The centre wing of a 55 kg drone needs a second spanwise member behind its main spar. It lines up the ribs and takes the rear pins of the two detachable outer wings.

- Datum: the wing's middle, on the line of the rear pins. The line is straight and runs the full width.
- The centre wing ends 964.5 mm each side of the datum.
- Each outer wing brings a round pin of 10 mm, which enters by 59.5 mm and must slide in and out by hand.
- Fourteen ribs stand along the line. They can be bored to suit, and will be bonded.
- A clear space of 18 mm diameter runs along the line between the skins.
- Each pin presses up or down with up to 100 N, beside the end rib.
- Low mass matters. 60 are needed a year.

Both pins lie on one straight line, so a single tube can be rib carrier and socket at once. I cut it from drawn 6061-T6, 12 mm outside with a 0.9 mm wall, which leaves a bore of 10.2 mm. The 10 mm pin has 0.2 mm of room and needs no separate sleeve.

The tube is 1,929 mm long and ends flush with the centre wing at both sides. Running through in one piece, it needs no joint in the middle and threads through all the ribs in one push.

Its section is 31.4 mm², so it weighs 31.4 × 1,929 × 0.0027 = 163 g. A solid bar of the same diameter would weigh 589 g and have nowhere for the pins to go. The pin's load enters beside the end rib, so it bends the tube little. The only work is two square cuts and deburring, with no holes to drill.

The part in build123d (millimetres):

```python
"""Rear spar. One end lies at the origin and the tube runs along z; the wing's middle is at z = 964.5."""

from build123d import *

CUT = Mode.SUBTRACT
Z = Vector(0, 0, 1)
PANEL_Y = 965
PANEL_GAP = 0.5
TUBE_D = 12
TUBE_WALL = 0.9


def boss(places, along, d, length, mode=Mode.ADD):
    """Round bosses, or holes, that start at the given places."""
    add([Solid.make_cylinder(d / 2, length, Plane(Vector(p), z_dir=along)) for p in places], mode=mode)


def holes(places, along, d, depth):
    boss(places, along, d, depth, CUT)


d = TUBE_D
wall = TUBE_WALL
length = 2 * (PANEL_Y - PANEL_GAP)

with BuildPart() as part:
    boss([(0, 0, 0)], Z, d, length)
    holes([(0, 0, 0)], Z, d - 2 * wall, length)

result = part.part
```
